Sheets of this shape, three million a year, are bonded into the 50 mm long inner part of a motor's stator core, with 12 teeth that carry ready-wound bobbins pushed on from outside. A 33.5 mm rotor turns inside with 0.5 mm of air all round, and a ring with a 52.2 mm bore is pressed on last, with a seat 0.4 mm deep and 4.26 mm wide for each tooth. The field alternates at up to 500 Hz, the peak torque is 4.5 N·m, and the die may have two stations.

Bobbins that come from outside need slots open outward, so the teeth must be joined at the bore. I join them with a bridge 0.5 mm wide round the 34.5 mm bore. It shorts some flux: saturated at 2 T, the two bridges beside a tooth carry about 2 T·mm, against 6 in a tooth at 1.5 T. A wider bridge would take more.

The teeth are 4.2 mm wide, straight and without heads, so a bobbin slides on freely, and they have 0.06 mm of play in the ring's seats. Their ends lie on a 53.03 mm circle, 0.03 mm larger than the seats, for a light press. The torque puts only 4.5 / 0.0265 / 12 = 14 N on each tooth of the stack.

M400-50A in 0.5 mm sheet keeps eddy losses acceptable at 500 Hz. One station cuts the bore and the next the outline. The strip's baking varnish bonds the stack, so the die needs no station for interlocks.

The part in build123d (millimetres):

```python
"""Star lamination."""

from build123d import *

TEETH = 12
TOOTH_W = 4.2
CORE_D, RING_BORE, BORE_D, BRIDGE = 57, 52.2, 34.5, 0.5
SHEET = 0.5
STAR_FIT = 0.03
TOOTH_SEAT = 0.4

with BuildPart() as star:
    with BuildSketch() as sheet:
        with PolarLocations(0, TEETH):
            Rectangle(CORE_D / 2, TOOTH_W, align=(Align.MIN, Align.CENTER))
        Circle(BORE_D / 2 + BRIDGE)
        Circle((RING_BORE + STAR_FIT) / 2 + TOOTH_SEAT, mode=Mode.INTERSECT)
        fillet(sheet.vertices(), 0.25)
        Circle(BORE_D / 2, mode=Mode.SUBTRACT)
    extrude(amount=SHEET)

result = star.part
```
